An optical bed of about 50 kg rests on a machine's roof at three points, and at each one this piece sets the height and carries the load. The bed is 15 mm thick and tapped M16 x 1.5 at each point; its underside lies 25 mm above the roof bearer, and must be adjustable by 2 mm either way. A thin M16 nut, 8 mm high, locks from above. The bearer is 30 mm wide with an 8.2 mm slot along its middle, and in that slot, right below the bed's thread, sits an M6 nut, the only thing the bed can be held down with. Each point takes up to 250 N of weight. A spanner has to reach the piece between bed and bearer. The yearly number is 180.

Height setting and holding down share one axis, so the piece is a hollow jack screw: M16 x 1.5 outside, with a 6.6 mm bore for an M6 screw into the slot nut. That screw clamps only the sleeve onto the bearer, so tightening it does not bend the bed.

The lower 17 mm is a hexagon of 27 mm across flats. It gives the spanner a hold in the 25 mm gap and bears about 9 mm wide on each side of the slot. A 3 mm relief of 13.6 mm follows, then 30 mm of thread. In total it is 50 long: 25 of gap, 15 of bed, 8 of lock nut, and 2 left to raise the bed. Downward there is 5 mm before the thread ends.

The relief is the weakest section, with 111 mm². The weight and an assumed 6 kN of clamping by the M6 screw give 6,250/111 = 56 MPa. So free-cutting steel is enough, turned from hexagon bar, which leaves the flats unmachined, and zinc-plated.

The part in build123d (millimetres):

```python
"""Levelling sleeve. A hollow jack screw, bolted to a roof bearer through its bore."""

from build123d import *

UP, DOWN = (Align.CENTER, Align.CENTER, Align.MIN), (Align.CENTER, Align.CENTER, Align.MAX)
CLEAR = {3: 3.4, 4: 4.5, 5: 5.5, 6: 6.6, 8: 9}
SLEEVE_AF = 27
SLEEVE_HEX = 17
SLEEVE_L = 50
SLEEVE_D = 16
SLEEVE_RELIEF = (13.6, 3)

with BuildPart() as sleeve:
    with BuildSketch():
        RegularPolygon(SLEEVE_AF / 2, 6, major_radius=False)
    extrude(amount=SLEEVE_HEX)
    Cylinder(SLEEVE_RELIEF[0] / 2, SLEEVE_L, align=UP)
    with Locations((0, 0, SLEEVE_L)):
        Cylinder(SLEEVE_D / 2, SLEEVE_L - SLEEVE_HEX - SLEEVE_RELIEF[1], align=DOWN)
    chamfer(sleeve.edges().sort_by(Axis.Z)[-1], 1)
    Hole(CLEAR[6] / 2)

result = sleeve.part
```
